Please draw the bracket that holds one end of a swinging carry handle on a tool case. There are two on each case, 12,000 a year.

From the case's middle and its front wall: the handle's pivot pin is 6.8 in diameter, and its axis lies level, 3.8 off the wall. It is straight from 63 out to its end at 80. A latch begins at 136, and the lid's edge lies 13 above the pin's axis. The wall is 0.8 mm steel, and its inside should stay free of fasteners. The handle must turn freely after painting, and cannot be threaded in later, so it is in place when the bracket goes on.

The full case weighs 13 kg and hangs from two brackets, so each is pulled off the wall with 65 N. Hands and trouser legs brush past the outer end.

At 12,000 a year a press tool pays, so the saddle is stamped from 1 mm DC01 strip: an arch over the pin with a flange on each side. The arch is 7.6 mm wide inside, 0.8 more than the pin, which leaves play after the powder coat. It runs straight for 30 mm, and its outer end closes in a drawn dome, so there is no open edge to catch on.

The flat of each flange is only about 6 mm wide, too narrow for a spot-welding electrode. Four projections, 9 × 3.6 mm and 0.5 high, are embossed in the flanges instead and weld in one stroke, with nothing showing inside the case.

Over the 17 mm that the pin bears on, each leg takes 32.5 N, 3.4 mm from the nearest weld. That is 110 N mm on a modulus of 2.8 mm³, or about 39 MPa.

The part in OpenSCAD (millimetres):

```openscad
/*
Saddle.

x runs outward along the pin, and x = 0, where the dome begins, lies 93 from the case's middle.
z points out of the case's wall, and z = 0 is the flanges' underside, which meets the wall once welded.
*/

$fn = 96;
eps = 0.01;

T = 1;  // sheet thickness
SADDLE_L = 30;
SADDLE_W = 25;
SADDLE_R = 3.8;
SADDLE_ROOT = 3;

// weld projections, drawn before the weld flattens them
PIP_L = 9;
PIP_W = 3.6;
PIP_H = 0.5;
PIP_SLOPE = 30;
PIP_PITCH = [16, 19];

// Points of an arc about c, from angle a to angle b.
function arc(c, r, a, b, n = $fn / 4) =
    [for (i = [0:n]) let (t = a + (b - a) * i / n) c + r * [cos(t), sin(t)]];

// Half the saddle's section, between its underside and its top.
module saddle_half() {
    r = SADDLE_R + T;
    root = SADDLE_ROOT - T;
    foot = SADDLE_R + SADDLE_ROOT;
    polygon(concat(
        arc([0, SADDLE_R], SADDLE_R, 90, 0),
        arc([foot, SADDLE_ROOT], SADDLE_ROOT, 180, 270),
        [[SADDLE_W / 2, 0], [SADDLE_W / 2, T]],
        arc([foot, SADDLE_ROOT], root, 270, 180),
        arc([0, SADDLE_R], r, 0, 90)
    ));
}

// A half section run along the saddle and turned round its closed end.
module saddle_form(length = SADDLE_L) {
    translate([eps, 0, 0])
        rotate([90, 0, -90])
            linear_extrude(length + eps) {
                saddle_half();
                mirror([1, 0]) saddle_half();
            }
    rotate([0, 0, -90])
        rotate_extrude(angle = 180)
            saddle_half();
}

// One long weld projection, with a collar of eps above its base.
module pip() {
    r = PIP_W / 2;
    hull()
        for (x = [-1, 1] * (PIP_L - PIP_W) / 2)
            translate([x, 0, 0]) {
                translate([0, 0, -PIP_H])
                    cylinder(h = PIP_H, r1 = r - PIP_H / tan(PIP_SLOPE), r2 = r);
                cylinder(h = eps, r = r);
            }
}

// Four long weld projections under the narrow flange, or their pits if lifted by a thickness.
module saddle_pips(lift) {
    for (x = [-1, 1] * PIP_PITCH[0] / 2, y = [-1, 1] * PIP_PITCH[1] / 2)
        translate([x - SADDLE_L / 2, y, lift])
            pip();
}

module saddle() {
    difference() {
        union() {
            saddle_form();
            saddle_pips(0);
        }
        saddle_pips(T);
    }
}

saddle();
```
